Before a small thruster fires, its ammonia must be boiled and held as vapour, at up to 24 bar and about 50 °C, in a welded vessel of which this is the main part. Along the flow from the inlet's end, a titanium cap closes it with a shoulder at 22 mm and a 24.9 mm spigot ending at 25 mm; next lies a knitted steel plug, 25.08 mm by 50 mm and 70 g; and the outlet enters a titanium valve's socket, 6.1 mm in diameter, from 137 to 143 mm. A 15 W foil heater, 80 mm long, is bonded around the outside, tanks leave 37 mm of radius, and each 1 s pulse, at most one a minute, takes 0.9 kJ; one a year.

Heat comes slowly and is used fast: 15 W need a minute to supply the 0.9 kJ of one pulse. The metal must store it. This body weighs about 93 g and holds 48 J/K, the steel plug another 35 J/K, so a pulse cools them by 900 / 83 = 11 K.

It is turned from titanium bar, since it is welded to titanium at both ends. A 25 mm bore squeezes the plug by 0.08 mm for good contact with the heated wall, which is 1.5 mm thick there and sees 2.4 x 12.5 / 1.5 = 20 MPa. At 75 mm the bore steps down to 22 mm. The shoulder stops the plug, and the cap's spigot holds its other end.

Behind the plug stays an empty room 48 mm long, about 18 ml, where vapour collects. A 4 mm end wall leads to a 6 mm stub with a 4 mm bore, which enters the valve's socket. The outside is a plain 28 mm cylinder, so the foil lies flat.

The part in CadQuery (millimetres):

```python
"""Vaporiser body."""

import cadquery as cq

PIPE_D = 6
PIPE_BORE = 4
PIPE_SOCKET_L = 6
MANIFOLD_X, MANIFOLD_W, STUB_L = 150, 26, 16
FILTER_BODY_L = 36
VALVE_L = 70
FILTER_X = MANIFOLD_X - MANIFOLD_W / 2 + PIPE_SOCKET_L
LATCH_X = FILTER_X - 2 * STUB_L - FILTER_BODY_L + PIPE_SOCKET_L
THRUSTER_X = -120
VAPORISER_D, VAPORISER_END_T, VAPORISER_SPIGOT_L, MESH_D, MESH_L, PLENUM_D = 28, 4, 3, 25, 50, 22
VAPORISER_X = LATCH_X - VALVE_L + PIPE_SOCKET_L
VAPORISER_L = VAPORISER_X - THRUSTER_X + PIPE_SOCKET_L

VAPORISER_SEAM = STUB_L + VAPORISER_END_T + 2
MESH_Z = VAPORISER_SEAM + VAPORISER_SPIGOT_L
PLENUM_END = VAPORISER_L - STUB_L - VAPORISER_END_T

result = (
    cq.Workplane("XY", origin=(0, 0, VAPORISER_SEAM))
    .circle(VAPORISER_D / 2)
    .extrude(VAPORISER_L - STUB_L - VAPORISER_SEAM)
    .faces(">Z").edges().chamfer(1)
    .faces(">Z").workplane()
    .circle(PIPE_D / 2)
    .extrude(STUB_L)
    .faces(">Z").edges().chamfer(0.3)
    .faces(">Z").workplane().hole(PIPE_BORE)
    .faces("<Z").workplane().hole(PLENUM_D, PLENUM_END - VAPORISER_SEAM)
    .faces("<Z").workplane().hole(MESH_D, MESH_Z + MESH_L - VAPORISER_SEAM)
    .faces("<Z").edges(cq.selectors.RadiusNthSelector(0)).chamfer(0.3)
)
```
